A hydraulic motor's shaft ends just short of the sun gear that it drives, inside an excavator's track drive. A part is needed to join the two. Distances run from the shoulder on the motor shaft.

- Motor shaft: external spline from 13.5 to 33.5.
- Sun gear: the same spline from 34 to 54. The sun finds its own centre between three planets, so it must be free to shift slightly.
- Both splines: 23 teeth, module 1.5, 20 degrees, tip diameter 37.5, teeth 0.1 thinner than nominal.
- A bronze washer, bore 39, closes the space at 57. The housing's bore round it is 56.
- A rubber shaft seal stands still round the motor shaft. Its back lies level with the shoulder and is exposed from diameter 44 to 56.
- Torque 880 N m in both directions, up to 1,900 rpm, in gear oil.
- It is slid onto the motor shaft from the sun's side, and the sun is later pushed into it blind, 3,000 times a year.

A plain sleeve with one internal spline right through joins both ends, and a single broach stroke cuts it. Its tooth spaces are 0.1 wider than nominal. With the thinner teeth, that leaves 0.2 of play for the sun to centre itself. That holds only if the flanks follow the involute: two straight facets on each would stand up to 0.07 proud of it and leave only about 0.06. The program draws twelve, which stay within 0.005, and the broach is ground to the true involute.

At 55.5 long it nearly fills the 57 between shoulder and washer. It can drift only 1.5 and always covers both splines, so it needs no retaining ring. When it drifts to the shoulder, though, its end face comes level with the back of the shaft seal. With a chamfer of 1 mm that face would reach out to diameter 50 and rub on the seal, so the outer chamfer at the motor end is 5 mm; the face there ends at 42, inside the seal's 44.

The outside diameter of 52 leaves 2 mm all round in the housing and a wall of about 7 over the teeth. Torsion there is 44 MPa at 880 N m. The flanks see about 41 MPa if all teeth share the load, and they rub as the sun moves, so the 42CrMo4 is nitrided 0.3 deep. A chamfer of 1 mm breaks the outer edge at the sun's end. A sharp bore would have nothing to lead the sun in blind, so one end has a 90-degree countersink to diameter 38. That end must face the sun; the broad chamfer on the other shows the fitter which way round the sleeve goes. The countersink takes 3 mm off the teeth there, so with the sleeve at the shoulder the last 1.5 of the sun's spline is only partly gripped; without that length the flanks see 44 MPa instead of 41.

The part in CadQuery (millimetres):

```python
"""Coupling, drawn from its sun end (z = 0) up toward the motor.

SLEEVE_TOP and SLEEVE_END are heights in the whole drive, where the motor shaft's shoulder lies at -228.
"""

import cadquery as cq
from math import acos, cos, degrees, pi, radians, sin, tan

# Drive spline
MODULE = 1.5
TEETH = 23
PLAY = 0.1
FACETS = 12  # on each flank; they stay within 0.005 of the involute
SLEEVE_R = 26
SLEEVE_TOP = -229
SLEEVE_END = -284.5
SEAL_CHAMFER = 5  # keeps the motor end's face off the shaft seal
SINK_R = 19  # countersink that leads the sun in


def polar(r, angle):
    return (r * cos(radians(angle)), r * sin(radians(angle)))


def flank(inner, outer, shares=[k / FACETS for k in range(FACETS + 1)]):
    """Radius and half angle of a tooth, at places up its involute."""
    pitch, pressure = MODULE * TEETH / 2, radians(20)
    base = pitch * cos(pressure)
    half = (MODULE * pi / 2 + PLAY) / (2 * pitch) + tan(pressure) - pressure
    side = []
    for share in shares:
        r = inner + (outer - inner) * share
        a = acos(min(1, base / r))
        side.append((r, degrees(half - tan(a) + a)))
    return side


def tooth_corners(side):
    return [polar(r, 360 * k / TEETH + way * a) for k in range(TEETH) for way in (-1, 1) for r, a in side[::-way]]


def toothed_bore():
    """Corners of the broach for the sleeve's spline; straight lines join them."""
    tip_r = MODULE * (TEETH / 2 + 1)
    root_r = MODULE * (TEETH / 2 - 1.25)
    return tooth_corners(flank(root_r + 0.45 * MODULE, tip_r + 0.1 * MODULE))


length = SLEEVE_TOP - SLEEVE_END
broach = cq.Workplane("XY").polyline(toothed_bore()).close().extrude(length)
countersink = cq.Solid.makeCone(SINK_R, 0, SINK_R)  # 90 degrees

sleeve = (
    cq.Workplane("XY")
    .circle(SLEEVE_R)
    .extrude(length)
    .faces(">Z")
    .edges()
    .chamfer(SEAL_CHAMFER)
    .faces("<Z")
    .edges()
    .chamfer(1)
    .cut(broach)
    .cut(countersink)
)

result = sleeve
```
